- One of two equal core halves for the flyback transformer that feeds a motor drive's controls. The halves meet at the middle of the coil.
- Duty: 24 V at 1.2 A and 17 V at 0.2 A, so 32 W at 65 kHz. Each pulse stores 32/65,000 = 0.5 mJ in the core.
- Bobbin, measured from the coil's axis: bore 10, flanges 21.7 across and 21 apart over their outsides, finished coil 20 across. A foot about 17 wide leaves between the core's outer legs toward the board.
- The bobbin's ribs carry the core 4.75 below the axis, where it is glued.
- A plastic fence stands 16 to one side of the axis.
- No moving load. The drive hangs in cabinet air of up to 50 °C.
- 40,000 halves a year.

At 65 kHz the core must store 0.5 mJ a pulse without saturating, so it is manganese-zinc ferrite, pressed, fired and then ground where the halves meet.

- **Centre leg:** 9.45 round, which enters the 10 bore with 0.27 to spare all round. Its area is 70 mm².
- **Air gap:** each centre leg is ground back 0.35, so two equal halves leave 0.7. Storing 0.5 mJ in 70 mm² x 0.7 mm of air takes 0.16 T. Ungapped, about 70 mm of ferrite at a permeability of 2000 equals only 0.035 mm of air. That would need 0.7 T, and ferrite saturates at roughly half of this.
- **Gap in the centre only:** the outer legs touch, so the gap's stray field stays inside the coil.
- **Window:** 22.7 across and 11 deep in each half. It clears the flanges by 0.5 all round.
- **Outer legs:** 37 mm² each, so together they carry the centre leg's flux without a narrower place.

The part in OpenSCAD (millimetres):

```openscad
// Transformer core.

$fn = 96;

SNUG = 0.05;
ETD_W = 29.8;
ETD_HALF = 15.8;
ETD_LEG = 9.5;
ETD_WINDOW = 22.7;
ETD_WINDOW_H = 11;
ETD_GAP = 0.7;

eps = 0.01;

// back and outer legs
difference() {
    translate([-ETD_W / 2, -ETD_LEG / 2, 0])
        cube([ETD_W, ETD_LEG, ETD_HALF]);
    translate([0, 0, -eps])
        cylinder(d = ETD_WINDOW, h = ETD_WINDOW_H + eps);
}

// centre leg, short by half the air gap
translate([0, 0, ETD_GAP / 2])
    cylinder(d = ETD_LEG - SNUG, h = ETD_WINDOW_H - ETD_GAP / 2 + eps);
```
